- Moving jaw of an adjustable wrench for hexagons up to 32 mm.
- Datum: X from this jaw's flat, positive away from the fixed jaw; Y from the frame's rails toward the handle.
- Guide in the frame: a 6 mm slot from the rails to lips at Y 7.5, then a chamber 9.9 mm wide that narrows to a round roof, 4 mm radius about Y 10.4.
- The guide's roof ends 17 mm from the fixed flat, at a window. Travel: 0 to 33 mm.
- Worm in that window: axis at Y 20, 16.5 mm across, 11 mm at the root, single start, right hand, 4 mm pitch, crests 1 mm wide, 20° flanks. Its thread runs from 19.5 to 32.3 mm from the fixed flat, with 1.5 mm of run-out at each end.
- Fixed jaw: its root slopes at 30° from the flat at Y −4 to the rails 7 mm out, both corners rounded 7 mm; a round-bottomed 6 mm notch at mid-thickness enters at Y −11.6, 40° toward the handle.
- Load at the proof torque of 508 N m: 30.8 kN on the flat at Y −24.8, pushing the jaws apart.
- At most 11.1 mm thick at the tip.
- Oily, damp use; 200,000 a year.

The nut's push and the worm's reaction lie about 38 mm apart, so the jaw tips with 1.16 kN m. Shoulders on the rails and the bar's inner end under the lips take that. The bar therefore reaches 16.5 mm behind the flat, which keeps its end under solid roof even at 33 mm. Its lips carry 1.0 mm of flat on each side and fall away 0.12 mm over the last 8 mm, so that the tipped bar doesn't dig in with its end.

A 5.88 mm web joins bar and flat along a hexagon's next side, with a 4.8 mm fillet. Beside the web the corners are cut back to clear the fixed jaw's root.

The blank is forged in 42CrMo4. But for that relief, one section lets bar and shoulders be broached. The rack gaps slant 5.2° to match the worm. The uncut inner end stops the jaw against the thread. Hardening, grinding and nickel plating finish it.

The model, in CadQuery:

```python
"""Sliding jaw."""

import cadquery as cq
from math import atan, cos, radians, sin, tan, tau

JAW_DEPTH, JAW_TAPER = 29.3, 4.5  # the jaws are kept thick for the proof torque
ROOT_SLOPE = tan(radians(30))
JAW_ROOT_X = 10.5
FLAT_Y, CORNER_ANGLE = -8.3, 15  # from the end of its flat, the sliding jaw's corners fall back to clear the fixed root's fillet
DRAFT, EDGE_R = 5, 0.6
STOCK = 1.6
GRIND_STOCK = 0.3
HEAD_Y = 11.7
HEAD_H = 8.4
GUIDE_Y, GUIDE_D, SLOT_Y, SLOT_W = 10.4, 8, -1.2, 6
GUIDE_LEAN = radians(18)  # the flanks lean in from the lips to the round roof, so that the cheeks thicken toward the window
LIP_Y, LIP_R, FLANK_R, SLOT_R = 7.5, 0.45, 0.5, 1
PLAY = 0.12  # across the bar, across the web, and between lips and rails
BAR_X0, BAR_X1 = -16.5, 29  # the inner end stays under the guide's roof at every opening
BAR_TOP, RAIL_GAP = GUIDE_Y + (GUIDE_D - PLAY) / 2, PLAY / 2
WEB_Y, WEB_R = -5.5, 4.8  # the web's edge ties the flat to the bar's inner end; it is filled out to the hexagon's next flat for the proof torque
WEB_END = WEB_Y - BAR_X0 * ROOT_SLOPE
RELIEF, RELIEF_L = 0.12, 8  # the bar's lips fall away toward its inner end, so that the tipped bar bears along them
JAW_BACK, JAW_HEEL = [(-STOCK, -JAW_DEPTH, 1.8), (3.2, -JAW_DEPTH, 2.5), (15.5, -16, 55)], (22.5, 1.2)
BLOCK_OUTLINE = [*JAW_BACK, (*JAW_HEEL, 2.5), (-STOCK, JAW_HEEL[1], 1.8)]
SLIDE_OUTLINE = [*JAW_BACK, (*JAW_HEEL, 25), (BAR_X1, 9.5, 2), (BAR_X1, BAR_TOP + STOCK, 1.8), (BAR_X0 - STOCK, BAR_TOP + STOCK, 1.8),
                 (BAR_X0 - STOCK, WEB_END - STOCK, 1.8), (-STOCK, WEB_Y - STOCK, WEB_R)]
SLIDE_STEPS = [(-35, 4.1), (3, 4.1, 1.5), (6, 5.9, 1.5), (12, 5.9, 1.5), (16.5, 2.5)]  # web and bar as forged
PITCH, FLANK = 4, radians(20)
WORM_Y = 20
WORM_D = 16.5
WORM_CREST = 1
BACKLASH, ROOT_CLEARANCE, GAP_R = 0.12, 0.35, 0.3
RACK_X0, RACK_GAPS = -10.8, 10  # the uncut end before the first gap is the opening stop
CREST_Y = WORM_Y - WORM_D / 2
LEAD_ANGLE = atan(PITCH / tau / (WORM_Y - (CREST_Y + BAR_TOP) / 2))


def face_h(y):
    """Half the thickness between the ground faces."""
    return HEAD_H + (y - HEAD_Y) * tan(radians(JAW_TAPER))


def rounded(corners, outline=None):
    """A sketch with rounded corners; its outline is the corners' polygon unless given."""
    if outline is None:
        outline = cq.Wire.makePolygon([cq.Vector(c[0], c[1], 0) for c in corners], close=True)
    shape = cq.Sketch().face(outline)
    for x, y, r in (c for c in corners if len(c) == 3):
        shape = shape.vertices(cq.selectors.NearestToPointSelector((x, y, 0))).fillet(r).reset()
    return shape


def under(profile):
    """All that lies under a profile of heights along Y."""
    section = rounded([(profile[0][0], -1), (profile[-1][0], -1), *profile[::-1]])
    return cq.Workplane("YZ").placeSketch(section).extrude(120, both=True)


def forged(outline, profile):
    """What the upper die forms: an outline with draft, under a profile, its edge rounded."""
    half = (
        cq.Workplane("XY")
        .placeSketch(outline)
        .extrude(HEAD_H + 1, taper=DRAFT)
        .intersect(under(profile))
    )
    tops = half.faces().filter(lambda f: f.normalAt().z > 0.5).edges().vals()
    walls = half.faces().filter(lambda f: 0 < f.normalAt().z < 0.5).edges().vals()
    return half.newObject([e for e in tops if any(e.isSame(w) for w in walls)]).fillet(EDGE_R)


def ground_off():
    """What the wheel takes off the two faces of the head."""
    return (
        cq.Workplane("YZ")
        .polyline([(-35, face_h(-35)), (15, face_h(15)), (15, 10), (-35, 10)])
        .close()
        .extrude(60, both=True)
        .mirror("XY", union=True)
    )


def keyhole(gap=0):
    """The guide's section in Y and Z; with a gap all round, that of bar and web."""
    slot, bar, lip = SLOT_W / 2 - gap, GUIDE_D / 2 - gap, LIP_Y + gap
    roof_y, roof_z = GUIDE_Y + bar * sin(GUIDE_LEAN), bar * cos(GUIDE_LEAN)
    side = [(SLOT_Y, slot, SLOT_R), (lip, slot, LIP_R + gap), (lip, roof_z + (roof_y - lip) * tan(GUIDE_LEAN), FLANK_R - gap), (roof_y, roof_z)]
    corners = [*side[::-1], *[(y, -z, *r) for y, z, *r in side]]
    points = [cq.Vector(c[0], c[1], 0) for c in corners]
    roof = cq.Edge.makeThreePointArc(points[-1], cq.Vector(GUIDE_Y + bar, 0, 0), points[0])
    return rounded(corners, cq.Wire.assembleEdges([*cq.Wire.makePolygon(points).Edges(), roof]))


def jaw_forging():
    block = forged(rounded(BLOCK_OUTLINE), [(y, face_h(y) + GRIND_STOCK) for y in (-35, 5)])
    slide = forged(rounded(SLIDE_OUTLINE), SLIDE_STEPS)
    return block.union(slide).mirror("XY", union=True)


def beside_bar():
    """In Y and Z: all that lies round bar and web, down to the shoulders that ride on the rails."""
    return (
        cq.Sketch()
        .push([(11 - RAIL_GAP, 0)])
        .rect(22, 20)
        .reset()
        .face(keyhole(PLAY / 2).faces().val().outerWire(), mode="s")
    )


def beside_lips():
    """In Y and Z: a fork that passes over the bar and touches only its lips."""
    return (
        beside_bar()
        .push([(LIP_Y + FLANK_R + GUIDE_D / 2, 0)])
        .rect(GUIDE_D, 2 * GUIDE_D, mode="s")
        .reset()
        .push([(LIP_Y - 2 + 15, 0)])
        .rect(30, 30, mode="i")
        .reset()
    )


def before_flat():
    """All that lies before the flat, the web's edge and the bar's inner end."""
    return rounded([(0, -35), (0, WEB_Y, WEB_R), (BAR_X0, WEB_END), (BAR_X0, 20), (-25, 20), (-25, -35)])


def rack_gaps():
    """The last gap runs out to the bar's outer end."""
    root, top = CREST_Y - ROOT_CLEARANCE, BAR_TOP + 0.5
    foot, mouth = ((WORM_CREST + BACKLASH) / 2 + (y - CREST_Y) * tan(FLANK) for y in (root, top))
    gap = [(-mouth, top), (-foot, root, GAP_R), (foot, root, GAP_R), (mouth, top)]
    comb = [(RACK_X0 + k * PITCH + x, *rest) for k in range(RACK_GAPS) for x, *rest in gap]
    return rounded([*comb[:-2], (35, root), (35, 22), (comb[0][0], 22)])


jaw = (
    jaw_forging()
    .cut(ground_off())
    .cut(cq.Workplane("XY").placeSketch(before_flat()).extrude(10, both=True))
    .cut(cq.Workplane("YZ").placeSketch(beside_bar()).extrude(35, both=True))
)

fork = beside_lips().faces().val().moved(cq.Plane.named("YZ", (BAR_X0 + RELIEF_L, 0, 0)).location)
fall = cq.Vector(-RELIEF_L, RELIEF, 0).normalized()
jaw = jaw.cut(cq.Solid.extrudeLinear(fork, fall * (RELIEF_L + 1)))

web_side = (SLOT_W - PLAY) / 2
corner = (
    cq.Workplane("XY")
    .box(5, 8, 10, centered=(False, True, False))
    .translate((-5, 0, web_side))
    .rotate((0, 0, 0), (0, 0, 1), -CORNER_ANGLE)
    .translate((0, FLAT_Y, 0))
)
root = (
    cq.Workplane("XY", origin=(JAW_ROOT_X, -RAIL_GAP, web_side))
    .polyline([(0, 0), (-20, 0), (-20, -20 * ROOT_SLOPE)])
    .close()
    .extrude(10)
    .union(corner)
)
jaw = jaw.cut(root).cut(root.mirror("XY"))  # on both sides of the web

gaps = rack_gaps().faces().val()
lead = cq.Vector(-sin(LEAD_ANGLE), 0, cos(LEAD_ANGLE))
rack = cq.Solid.extrudeLinear(gaps, lead * 10).fuse(cq.Solid.extrudeLinear(gaps, lead * -10))
jaw = jaw.cut(rack)

result = jaw
```
